Each large joint of a rental robot arm is closed by a cap: a plastic disc held in a rim. This job is the rim, 3,000 a year.

Take z = 0 at the housing's end face, which is 89 mm outside and 82.6 mm inside. Four lugs, 10 mm wide, widen it inward to 35.5 mm from the centre. They hold M3 threads, 7.5 mm deep, on an 81 mm circle at 45°. The disc's face is 70.7 mm across and ends at z = 4.5 mm. Its brim is 72.9 mm across and lies between z = 0.8 and 2.2 mm.

A flat rubber gasket, 1 mm thick, lies between cap and housing and must end up 0.8 mm thick however hard the screws are pulled. The screws are M3 × 8 button heads, 5.7 mm across and 1.65 mm high. Customers bump the arm into things, and the disc must not come out.

Aluminium 6061 takes the bumps and turns cleanly. The round profile comes off the lathe, then a mill cuts the gasket recess and screw pockets. The ring is painted.

The recess is 0.8 mm deep. A 0.9 mm lip round the edge and a 5 mm wide land under each screw stay solid and meet the housing directly, so the gasket is squeezed by 20 % and no more.

A rebate of 73.2 mm takes the disc's brim under a 71 mm opening. The brim is too wide to pass outward, and a bond seals it.

Outside, the ring slopes from 2 mm at the rim to 4.5 mm at the disc, which leaves an upright edge of only 2 mm, flush with the housing. The screws sit in 6.2 mm pockets on 1.6 mm of metal. Their heads end at 3.25 mm, about level with the slope there, and 6.4 mm of thread is engaged.

The part in build123d (millimetres):

```python
"""Large cap ring."""

from dataclasses import dataclass
from build123d import *

TRACK_UNDER = 0.1  # a seal's track is this much under the bearing that passes over it
EDGE = 0.3
CLEAR = {2.5: 2.9, 3: 3.4, 4: 4.5, 5: 5.5, 6: 6.6}
BARREL_WALL = 3.2
GEAR_Z = 4.5
SEAM_SEAL_WALL = 2
MOTOR_FLANGE_T = 4.5
MOTOR_FLOOR = 2.5
CAM_Z, CAM_HUB, CAM_GAP = GEAR_Z + 1, 5, 0.5  # face of the wave generator, its hub, which stands out of the flexspline's mouth, and the gap to the nose seal
PLATE_T, PLATE_FLOOR, SPRING_GAP = 7, 2, 1  # rear plate
BRAKE_T = 13
CODE_T = 1.5
READER_GAP = 1.3
CODE_LIP = 0.6
CODE_BOSS = 5.1
TUBE_BEARING_W = 4
SHORT_PILLAR = 5
LONG_PILLAR = 9
BOARD_T = 1.6
CAP_RIM, CAP_HEIGHT, CAP_SCREWS, CAP_SEAT, CAP_POCKET_D = 2, 4.5, 4, 1.6, 6.2
CAP_LIP, CAP_REBATE, DISC_T = 0.9, 1.1, 2.3
GASKET_GAP = 0.8
LAND_W, LAND_RADIUS = 5, 2.5  # solid lands under the cap screws, which set the gasket's squeeze


@dataclass(eq=False)
class Size:
    """One size of joint. Heights run along its axis, from the face of the link that carries its output toward its cap."""

    name: str
    d: float  # housing
    length: float  # to the seat of the cap
    branch_z: float
    branch_x: float  # from the axis to the face of the branch
    blend: float
    disc_d: float  # centre of the cap
    cap_pcd: float
    gear: int  # catalogue size of the strain wave gear
    gear_d: float  # its flange
    gear_pcd: float
    output_pcd: float
    output_bolts: int  # M3 screws from the output flange into the bearing
    gear_bolts: tuple  # on the gear's circle, in each quarter, from the branch: M3 screws that hold the drive in its housing
    tie_bolt: float  # the screw that ties gear and motor into one unit
    driver_ways: tuple  # plain holes through which the captive flange screws are driven
    flange_bolts: tuple  # those screws, all round
    gear_screw: int  # length
    output_screw: int  # length
    spline_d: float  # circular spline
    spline_t: float
    race_t: float  # crossed roller bearing
    flex_d: float  # bore of the flexspline
    hat_t: float  # its flange
    ledge_t: float  # the ledge in the housing that the drive is screwed to
    stator_d: float
    rotor_d: float
    stack: float
    end_turns: float
    bearing: tuple  # number, bore, outside, width and shoulder of the motor's ball bearings
    spring: tuple  # waves of their preload washer, and its force in N as fitted
    tube_bearing: tuple  # number, bore and outside of the cable tube's ball bearing
    nose_seal: tuple  # bore, outside, width
    motor_seal: tuple
    brake_d: float
    brake_pcd: float
    link_wall: float  # of the link tube
    spigot_d: float
    link_screw: int  # thread of the slanted screws
    link_spot_d: float
    link_screws_at: tuple  # where they cross the seam: to each side, toward the cap and toward the gear
    rated: float  # N m at the joint: the mean torque that the gear bears; the motor gives 7 to 10 % more through it, at 73 % efficiency
    peak: float

    def __post_init__(self):
        self.tube_d = self.d - 0.4  # branches and link tubes are as thick as the barrels; 0.2 a side is left for the blend to run out
        self.room_d = self.d - 2 * BARREL_WALL
        self.motor_d = self.stator_d + 6.5
        self.plate_d = self.stator_d + 1
        self.ledge_d = self.motor_d + 0.5
        self.pilot_d = self.spline_d
        self.seam_seal_d = self.gear_d + 2 * SEAM_SEAL_WALL
        self.race_d = self.output_pcd + 9
        self.brim_d = self.race_d - 2
        self.link_pin_r = self.d / 2 - 7.5
        self.flange_cord_d = self.gear_pcd - 9
        self.link_cord_d = self.d - 9
        self.lip_d = self.d - 2 * CAP_LIP
        self.rebate_d = self.disc_d + 2 * CAP_REBATE
        _, self.journal_d, self.bearing_d, self.bearing_w, self.collar_d = self.bearing
        _, self.cable_tube_d, self.tube_bearing_d = self.tube_bearing
        self.spring_d = self.bearing_d - 0.4
        self.nose_d = self.nose_seal[0]
        self.cam_hub_d = self.nose_d + 8
        self.track_d = self.journal_d - TRACK_UNDER
        self.brake_pilot_d = self.bearing_d - 4
        self.shaft_bore = self.cable_tube_d + 1
        self.cable_bore = self.cable_tube_d - 2
        self.code_hub_d = self.tube_bearing_d + 3
        # the stack, from the output to the cap
        self.nose_seal_top = CAM_Z - CAM_HUB - CAM_GAP
        self.nose_seal_z = self.nose_seal_top - self.nose_seal[2]
        self.set_screw_z = CAM_Z - CAM_HUB / 2
        self.race_z = GEAR_Z + self.spline_t
        self.cam_shoulder_z = self.race_z - 1
        self.hat_z = self.race_z + self.race_t
        self.motor_z = self.hat_z + self.hat_t
        self.ledge_z = self.motor_z + MOTOR_FLANGE_T
        self.ledge_top = self.ledge_z + self.ledge_t
        self.outer_race_z = self.ledge_z - 0.5 - self.gear_screw
        self.floor_z = self.motor_z + MOTOR_FLOOR
        self.front_bearing_z = self.floor_z - 1 - self.bearing_w
        self.motor_seal_z = self.front_bearing_z - 1 - self.motor_seal[2]
        self.stack_z = self.floor_z + 1 + self.end_turns
        self.stack_top = self.stack_z + self.stack
        self.plate_z = self.stack_top + self.end_turns + 1
        self.brake_z = self.plate_z + PLATE_T
        self.spring_z = self.brake_z - PLATE_FLOOR - SPRING_GAP
        self.rear_bearing_z = self.spring_z - self.bearing_w
        self.hub_z = self.spring_z + SPRING_GAP
        self.brake_top = self.brake_z + BRAKE_T
        self.encoder_z = self.brake_top + SHORT_PILLAR
        self.motor_code_z = self.encoder_z - READER_GAP - CODE_T
        self.tube_bearing_z = self.motor_code_z - 0.1 - TUBE_BEARING_W
        self.shaft_end = self.tube_bearing_z - CODE_LIP
        self.output_code_z = self.encoder_z + BOARD_T + READER_GAP
        self.tube_top = self.output_code_z + CODE_BOSS
        self.board_z = self.encoder_z + BOARD_T + LONG_PILLAR


LARGE = Size(
    "Large", d=89, length=110, branch_z=59, branch_x=55, blend=8, disc_d=71, cap_pcd=81,
    gear=20, gear_d=82, gear_pcd=76, output_pcd=58, output_bolts=16, gear_bolts=(0, 30, 60), tie_bolt=10, driver_ways=(20, 50, 80),
    flange_bolts=tuple(range(20, 360, 30)), gear_screw=20, output_screw=20,
    spline_d=66, spline_t=9, race_t=15.5, flex_d=50, hat_t=3, ledge_t=6,
    stator_d=62, rotor_d=37, stack=24, end_turns=4, bearing=(6804, 20, 32, 7, 23.5), spring=(4, 42), tube_bearing=(6702, 15, 21),
    nose_seal=(19, 27, 4), motor_seal=(20, 26, 4),
    brake_d=60, brake_pcd=53, link_wall=6, spigot_d=28, link_screw=5, link_spot_d=9.5, link_screws_at=(20, 20, -22), rated=64, peak=107)
DOWN = (Align.CENTER, Align.CENTER, Align.MAX)


def turn(*corners, mode=Mode.ADD):
    """Revolves a half section about z. Corners are (diameter, z); a third number is a chamfer or, if negative, a radius."""
    with BuildSketch(Plane.XZ) as half:
        Polygon(*[(d / 2, z) for d, z, *_ in corners], align=None)
        for d, z, size in (c for c in corners if len(c) == 3):
            corner = half.vertices().sort_by_distance((d / 2, z, 0))[0]
            chamfer(corner, size) if size > 0 else fillet(corner, -size)
    revolve(half.sketch, Axis.Z, mode=mode)


def circle_of(pcd, count, first=0.0, z=0.0):
    return [Pos(0, 0, z) * place for place in PolarLocations(pcd / 2, count, first).local_locations]


def drill(places, d, depth):
    with Locations(*places):
        Cylinder(d / 2, depth, align=DOWN, mode=Mode.SUBTRACT)


def cap_screws(j, z=0.0):
    return circle_of(j.cap_pcd, CAP_SCREWS, 45, z)


def gasket_seat(j, play=0.0):
    """The gasket's outline runs inside the lip of the ring and round the lands of its screws"""
    with BuildSketch() as seat:
        Circle(j.lip_d / 2 - play)
        with PolarLocations(j.cap_pcd / 2 + 3, CAP_SCREWS, 45):
            SlotCenterToCenter(6, LAND_W + 2 * play, mode=Mode.SUBTRACT)
        lands = seat.edges().filter_by(GeomType.LINE)
        fillet([edge.vertices().sort_by_distance((0, 0, 0))[-1] for edge in lands], LAND_RADIUS - play)
    return seat.sketch


def cap_blank(j):
    with BuildPart() as part:
        turn((j.d, 0), (j.d, CAP_RIM), (j.disc_d + 0.6, CAP_HEIGHT), (j.disc_d, CAP_HEIGHT), (j.disc_d, CAP_HEIGHT - DISC_T, EDGE),
             (j.rebate_d, CAP_HEIGHT - DISC_T), (j.rebate_d, 0))
    return part.part


j = LARGE

with BuildPart() as part:
    add(cap_blank(j))
    extrude(gasket_seat(j), amount=GASKET_GAP, mode=Mode.SUBTRACT)
    drill(cap_screws(j, CAP_HEIGHT), CAP_POCKET_D, CAP_HEIGHT - CAP_SEAT)
    drill(cap_screws(j, CAP_SEAT), CLEAR[3], CAP_SEAT)

result = part.part
```
